Behind the nose of a quadcopter, a gap on the right side has to be closed against knocks while still letting air of flight reach a hot video transmitter inboard. Sizes are from the centreline (right is -x), the middle between the rotors (nose is -y) and the ground.

The part sits on a metal beam at z 16, which has 2 mm holes, 3 mm deep, at (-19, -49.5) and (-24.7, -28.3). The top plate, at z 25, covers its inner rear part; the plate's edge runs from (-16.5, -40.5) through (-19.5, -37.5) to (-24.3, -30). A metal lug reaches out to x -18.3 between y -39.6 and -33.2, from z 18.4 up to the plate. The side panel behind it begins at y -25.7, but below z 15.9 a strip of it runs on under the part to y -42. Above z 21 the panel's front edge slopes forward to y -28.6; its outer face is at x -28.7 up to z 21, then leans in by 4.3 mm over the next 5 mm of height. The transmitter's side is at x -16.8 and its top at z 18. Yearly quantity: 3,000.

I make this a soft block that fills the corner, moulded in TPU so that it gives in a crash. Its front slopes back, and its outer face follows the side panel's upright and leaning parts, so no edge stands out to catch on branches.

A scoop in the slope, with its floor at z 18.2, leads into a duct under the block. The duct is 5.4 mm high and open toward the transmitter, so air that enters at the front leaves where the heat is. How much it cools is to be tested.

A notch clears the metal lug. Duct and notch have walls at 3 degrees, because there the mould's core shuts against its cavity.

Two barbed pegs, 2.5 mm long with 2.1 mm shanks, push into the beam's 2 mm holes. With the top plate lying over its rear, the part needs no screws.

The part in CadQuery (millimetres):

```python
"""Right shoulder."""

import math
import cadquery as cq

PLATE_Z, PLATE_T = 2.5, 2.5
ARM_Z, ARM_T = PLATE_Z + PLATE_T, 6
ARM_TOP = ARM_Z + ARM_T
BEAM_TOP = ARM_TOP + 5
TOP_Z = 25
DRAFT = 1
SHUT_OFF = 3  # degrees on walls where a mould's core shuts on its cavity
PEG_D, PEG_L, PEG_GRIP, BARB = 2, 2.5, 0.1, 0.2  # the shank is PEG_GRIP thicker than its hole, and the barb stands BARB into the hole's wall
SHOULDER_PEGS = [(19, -49.5), (24.7, -28.3)]
CHEEK_LUG_X = 18.3
PANEL_X = 28.7
PANEL_LEAN = 4.3
PANEL_SECTION, PANEL_CROWN = [(-1.7, 2.7), (0, 12), (0, 21)], 26  # offset in x, z; the height at which the lean is given
SHOULDER = [(17.4, -53.4), (27.1, -41), (PANEL_X, -33), (PANEL_X, -25.9), (17.4, -25.9)]
SHOULDER_SLOPE = 52.7
SCOOP, DUCT = (18.8, 23, 18.2, 5), (25.6, -30, 21.4)  # from x, to x, floor, set-back of its mouth; the duct's side, end and roof
SCOOP_SIDE = [(22.9, -3.6), (24.6, -1.6)]  # corners of its outer side: x, and the set-back from the mouth


def rectangle(x0, x1, y0, y1):
    return [(x0, y0), (x1, y0), (x1, y1), (x0, y1)]


def inset(points, by):
    """The same anticlockwise outline, moved inward."""
    spots = [cq.Vector(*p) for p in points]
    moved = []
    for k, spot in enumerate(spots):
        back = (spots[k - 1] - spot).normalized()
        on = (spots[(k + 1) % len(spots)] - spot).normalized()
        first, second = cq.Vector(back.y, -back.x), cq.Vector(-on.y, on.x)
        spot = spot + (first + second) * (by / (1 + first.dot(second)))
        moved.append((spot.x, spot.y))
    return moved


def drafted(points, start, end, angle=DRAFT):
    """A solid whose walls narrow from start to end."""
    return (
        cq.Workplane("XY", origin=(0, 0, start))
        .polyline(points).close()
        .workplane(offset=end - start)
        .polyline(inset(points, (end - start) * math.tan(math.radians(angle)))).close()
        .loft(ruled=True)
    )


def peg():
    """A barbed peg that points down from z = 0."""
    r, shank = PEG_D / 2, (PEG_D + PEG_GRIP) / 2
    return (
        cq.Workplane("XZ")
        .polyline([(0, 0), (shank, 0), (shank, 1.1 - PEG_L), (r + BARB, 0.9 - PEG_L), (r - BARB, -PEG_L), (0, -PEG_L)])
        .close()
        .revolve(360, (0, 0, 0), (0, 1, 0))
    )


SHOULDER_FRONT = cq.Plane(
    origin=(*SHOULDER[0], BEAM_TOP),
    xDir=cq.Vector(*SHOULDER[1]) - cq.Vector(*SHOULDER[0]),
    normal=(0, 0, 1),
)
LUG_ROOM = rectangle(16, CHEEK_LUG_X + 0.6, -40.3, -32.5)


def scoop_mouth(x, more=0.0):
    """The point at x on the line, parallel to the shoulder's front edge, where the scoop meets the duct."""
    start, way = SHOULDER_FRONT.toWorldCoords((0, SCOOP[3] + more)), SHOULDER_FRONT.xDir
    return x, start.y + (x - start.x) * way.y / way.x


def shoulder_duct():
    """The room inside the shoulder: it is open to the scoop and toward the transmitter."""
    wall, end, roof = DUCT
    return drafted([scoop_mouth(16, -0.2), scoop_mouth(wall, -0.2), (wall, end), (16, end)], BEAM_TOP, roof, angle=SHUT_OFF)


def lug_room():
    """The notch for the metal lug; its core passes up into the mould's cavity."""
    return drafted(LUG_ROOM, BEAM_TOP, PANEL_CROWN, angle=SHUT_OFF)


def make_left_shoulder():
    x0, x1, floor, _ = SCOOP
    knee, top = PANEL_SECTION[-1][1], PANEL_CROWN
    above_slope = cq.Workplane(SHOULDER_FRONT.rotated((SHOULDER_SLOPE, 0, 0))).rect(200, 200).extrude(100)
    side_lean = (
        cq.Workplane("XZ", origin=(0, -20, 0))
        .polyline([(PANEL_X, knee), (PANEL_X, top), (PANEL_X - PANEL_LEAN, top)]).close()
        .extrude(40)
    )
    end_lean = (
        cq.Workplane("YZ")
        .polyline([(-25.8, knee), (-25.8, top), (-29.6, top)]).close()
        .extrude(40)
    )
    scoop = drafted(
        [(x0, -55), (SCOOP_SIDE[0][0], -55), *(scoop_mouth(*corner) for corner in SCOOP_SIDE), scoop_mouth(x1), scoop_mouth(x0)],
        floor, top, angle=-2,
    )
    part = (
        drafted(SHOULDER, BEAM_TOP, TOP_Z)
        .cut(above_slope)
        .cut(side_lean)
        .cut(end_lean)
        .cut(scoop)
        .cut(shoulder_duct())
        .cut(lug_room())
    )
    for x, y in SHOULDER_PEGS:
        part = part.union(peg().translate((x, y, BEAM_TOP)))
    return part


result = make_left_shoulder().mirror("YZ")
```
